- Outer shell of a toy robot's wheel gearbox. It fixes the drive to the frame and carries the wheel's outer bearing.
- Datum: the wheel axis at the robot's middle plane; x toward the motor, y up, z outward.
- The inner shell ends at z 28, 50.5 × 24 mm, from x −10.5 to 40. Its four posts for 2.2 mm screws reach z 40.5, at x −6.5 and 36, y ±8.
- Bush 6 × 9 × 4 at z 43.4 to 47.4. It also takes outward pulls on the wheel.
- Two 2 mm gear pins: x 18.5, ending at z 41.3, and x 9.25, ending at z 43.
- Gears up to 13.2 mm across end at z 38.9 on the first pin, and at z 41.2 on the second and on the wheel's shaft. The case stops those on the pins 0.1 mm further out. A 7.5 mm collar on the shaft runs on to z 43.2.
- Frame plate at z 44, with M4 screws at (28, 8) and (36, 0). The plate's edge stays 10.9 mm from the wheel axis. On the robot's other side y points down, so the first screw is at (28, −8).
- A frame beam lies above y 12 (on the other side, below y −12), from z 36 to 44. The wheel hub starts at z 52.
- Load: 130 N across the bush. Grease inside.
- 40,000 a year.

A shut, greased box with bearing seats in exact places is a moulding. PBT with 30% glass stays stiff under the bush's 130 N and resists grease.

The shell is a drafted tray with 1.5 mm walls. Its outside sits 0.1 to 0.2 mm under the beam, which takes a heavy upward push once that play is gone.

The bush is pressed into a seat with eight straight ribs, so the pocket can have draft. A 1.2 mm floor outside the bush holds it when the wheel is pulled. This boss ends at z 48.6, clear of the hub.

The pins stand in blind holes with lead-ins, so grease stays in and both pins find their way when the case goes on.

The frame's screws are undone often, so they run in brass M4 inserts moulded into 9.6 mm bosses. There are three inserts where each side needs two: one case then serves left and right with one mould.

CAD program (CadQuery, mm):

```python
"""Gear case."""

from math import cos, radians, tan
import cadquery as cq

GRID = 8  # toy-brick pitch
BEAM = 8
BEAM_X = 40
FRAME_X = BEAM_X + BEAM / 2
GUSSET_Y = 36
RIM_D = 56
WHEEL_X = 67.5
MODULE = 0.5
PINION_TEETH = 12
WHEEL_TEETH = 25
STAGES = 5
CENTRES = MODULE * (PINION_TEETH + WHEEL_TEETH) / 2
GEAR_Z = 29.8
GEAR_STEP = 2.3
END_FLOAT = 0.1
PIN_D = 2
PIN_L = 14
PIN_PLAY = 0.05
PIN_BOSS_D = 4.4
PIN_Z = (27.3, 29)  # the pins' inner ends, in the inner shell
CASE_FRONT, CASE_REAR, CASE_H, CASE_WALL = -10.5, 40, 24, 1.5
MOTOR_FACE_Z = 26.5
CASE_Z = MOTOR_FACE_Z + CASE_WALL
CASE_SCREWS = [(x, y) for x in (-6.5, 36) for y in (-8, 8)]
CASE_POST_Z = 40.5
MOUNT_HOLES = [(GUSSET_Y - GRID, GRID), (GUSSET_Y - GRID, -GRID), (GUSSET_Y, 0)]  # each side uses two, so one case serves both
INSERT_AF, INSERT_L, INSERT_GROOVE_D, INSERT_GROOVE_W, INSERT_BOSS_D = 5.5, 8, 4.8, 2.5, 9.6  # hexagon inserts, moulded in
OUTER_BUSH = (6, 9, 4)
SHAFT_FLOAT = 0.2
BOSS_GAP = 0.5
SHAFT_COLLAR_L = 2
OUTPUT_GEAR_Z = GEAR_Z + (STAGES - 1) * GEAR_STEP
SHOULDER_Z = OUTPUT_GEAR_Z + GEAR_STEP - END_FLOAT
BODY_Z = SHOULDER_Z + SHAFT_COLLAR_L
OUTER_BUSH_Z = BODY_Z + SHAFT_FLOAT
SHAFT_D = 6
DRAFT, RIB_DRAFT, LEAD_IN, SEAT_RIB_W = 1, 0.6, 0.3, 0.8
TAPPING_CLEAR = 2.4
TAPPING_RECESS = 4.6


def posts(points, d, z0, z1, angle=0.0):
    """Round bosses or holes, d across at z0 and narrowing toward z1."""
    return cq.Workplane("XY", origin=(0, 0, z0)).pushPoints(points).circle(d / 2).extrude(z1 - z0, taper=angle)


def lead_in(points, d, z, way):
    """Chamfers the mouths of holes that run from z in that direction."""
    return posts(points, d + 2 * LEAD_IN, z, z + way * (LEAD_IN + 0.2), 45)


def ribbed_seat(d, mouth, floor, ribs):
    """A drafted pocket with straight ribs, which hold a round part of that diameter."""
    depth = abs(floor - mouth)
    wide = d + 2 * (depth * tan(radians(RIB_DRAFT)) + 0.1)
    pocket = posts([(0, 0)], wide, mouth, floor, RIB_DRAFT)
    rib = cq.Workplane("XY", origin=(0, 0, (mouth + floor) / 2)).box(RIM_D, SEAT_RIB_W, depth)
    for angle in ribs:
        pocket = pocket.cut(rib.rotate((0, 0, 0), (0, 0, 1), angle))
    return pocket.union(posts([(0, 0)], d, mouth, floor))


PINS = [(2 * CENTRES, 0), (CENTRES, 0)]


def case_block(z1, inset=0.0):
    """The case's plan, drawn out from its open side and narrowing toward z1."""
    plan = (
        cq.Sketch()
        .rect(CASE_REAR - CASE_FRONT - 2 * inset, CASE_H - 2 * inset)
        .vertices()
        .fillet(0.8)
    )
    return (
        cq.Workplane("XY", origin=((CASE_FRONT + CASE_REAR) / 2, 0, CASE_Z))
        .placeSketch(plan)
        .extrude(z1 - CASE_Z, taper=RIB_DRAFT)
    )


def insert_body():
    """The plastic round the hexagon takes the torque, and that in the groove the pull."""
    groove = (
        cq.Workplane("XY", origin=(0, 0, -(INSERT_L + INSERT_GROOVE_W) / 2))
        .circle(INSERT_AF)
        .circle(INSERT_GROOVE_D / 2)
        .extrude(INSERT_GROOVE_W)
    )
    return cq.Workplane("XY").polygon(6, INSERT_AF / cos(radians(30))).extrude(-INSERT_L).cut(groove)


roof, bush_z, boss_z = FRAME_X - CASE_WALL, OUTER_BUSH_Z, SHOULDER_Z + BOSS_GAP
pad_z = (OUTPUT_GEAR_Z, SHOULDER_Z + END_FLOAT)

fittings = posts(CASE_SCREWS, TAPPING_RECESS + 2, roof + 0.5, CASE_POST_Z, DRAFT).union(
    posts(MOUNT_HOLES, INSERT_BOSS_D, roof + 0.5, FRAME_X - INSERT_L - CASE_WALL, DRAFT)
)
for pin, z in zip(PINS, pad_z):
    fittings = fittings.union(posts([pin], PIN_BOSS_D + 0.2, roof + 0.5, z, DRAFT))
fittings = fittings.union(posts(PINS[1:], PIN_BOSS_D + 3, roof + 0.5, boss_z))
fittings = fittings.union(posts([(0, 0)], OUTER_BUSH[1] + 3.4, roof + 0.5, boss_z))

room = case_block(roof, CASE_WALL).faces(">Z").edges().fillet(0.5).cut(fittings)

case = (
    case_block(FRAME_X)
    .cut(room)
    .union(posts([(0, 0)], OUTER_BUSH[1] + 3.6, FRAME_X, bush_z + OUTER_BUSH[2] + 1.2, DRAFT))
    .cut(ribbed_seat(OUTER_BUSH[1] - 0.08, boss_z, bush_z + OUTER_BUSH[2], range(0, 180, 45)))
    .cut(lead_in([(0, 0)], OUTER_BUSH[1], boss_z, 1))
    .cut(posts([(0, 0)], SHAFT_D + 0.6, bush_z, WHEEL_X))
)
for pin, z, floor in zip(PINS, pad_z, PIN_Z):
    case = case.cut(posts([pin], PIN_D + PIN_PLAY, z, floor + PIN_L + 0.2))
    case = case.cut(lead_in([pin], PIN_D + PIN_PLAY, z, 1))
for x, y in MOUNT_HOLES:
    case = case.cut(insert_body().rotate((0, 0, 0), (0, 0, 1), 0 if y else 30).translate((x, y, FRAME_X)))
case = case.cut(posts(CASE_SCREWS, TAPPING_CLEAR, FRAME_X, CASE_POST_Z))
case = case.cut(posts(CASE_SCREWS, TAPPING_RECESS, FRAME_X, CASE_POST_Z + CASE_WALL))

result = case
```
